We need 800 clear windows a year for the lamps at the corners of a washing drone, which ground crews watch at dusk. Each closes over a round LED board 33 mm across, whose face is the datum, and is caught between two cover halves: their seat is 33.2 mm across and ends 4.0 mm above the board at a lip with a 30.2 mm opening, and their front lies about 6 mm above the board. It meets spray, sun and knocks in the van, and must leave the space over the LEDs free. The board is glued to the lens's foot, and the lens to one cover half, before the cover is closed.

Knocks rule out brittle acrylic, so I mould it in clear polycarbonate, of a UV-stabilised grade, since the plain one yellows and turns brittle in the sun. It is a hollow cap with a foot flange. The flange is 33.0 mm across and 3.95 mm high: it fills the seat with 0.05 mm to spare under the lip, so the closed cover holds the lens without screws through a clear part. The gaps round it let water by; what keeps spray off the LEDs is the glue between foot and board, a thin, unbroken film of neutral-cure silicone on a ring 2.2 mm wide. It lifts the flange by its own thickness, so it must be pressed out to less than those 0.05 mm before it sets.

Above the flange the neck steps in to 30 mm and passes the lip with 0.1 mm all round. A shallow dome then rises to 12 mm above the board. Standing about 6 mm proud of the cover, it can be seen from the side, and water runs off.

Dome and neck are 1.5 to 1.7 mm thick, and the flange 2.2 mm, close enough to cool without bad sink marks. The inside is open to the board over 28.6 mm. All walls taper toward the dome, so a plain two-part mould releases it. The gate sits on the flange, where the cover hides its mark.

CAD program (FreeCAD, mm):

```python
"""Lens."""

import math

import FreeCAD as App
import Part
from FreeCAD import Vector

LAMP_R = 15
LAMP_X = 63
LAMP_SEAT_R = 16.6
LENS_X, LENS_RISE, LENS_T = 57, 6, 1.5
LENS_FLANGE = LAMP_X - LENS_X - 2.05


def lens_body(inset):
    top = LAMP_X - LENS_X
    if inset:
        points = [(0, top + LENS_RISE - inset), (0, 0), (LAMP_R - 0.7, 0), (LAMP_R - 0.9, LENS_FLANGE - inset), (LAMP_R - inset - 0.1, LENS_FLANGE - inset + 0.4), (LAMP_R - inset - 0.3, top)]
    else:
        points = [(0, top + LENS_RISE), (0, 0), (LAMP_SEAT_R - 0.1, 0), (LAMP_SEAT_R - 0.2, LENS_FLANGE), (LAMP_R, LENS_FLANGE), (LAMP_R - 0.2, top + 0.6)]
    points = [Vector(x, 0, z) for x, z in points]
    apex, rim = points[0], points[-1]
    r, rise = rim.x, apex.z - rim.z
    radius = (r * r + rise * rise) / (2 * rise)
    half = math.asin(r / radius) / 2
    middle = Vector(radius * math.sin(half), 0, apex.z - radius * (1 - math.cos(half)))
    dome = Part.Arc(rim, middle, apex).toShape()
    profile = Part.Wire(Part.makePolygon(points).Edges + [dome])
    return Part.Face(profile).revolve(Vector(0, 0, 0), Vector(0, 0, 1), 360)


outside, room = lens_body(0), lens_body(LENS_T)
lens = outside.cut(room)

result = lens
Part.show(result)
```
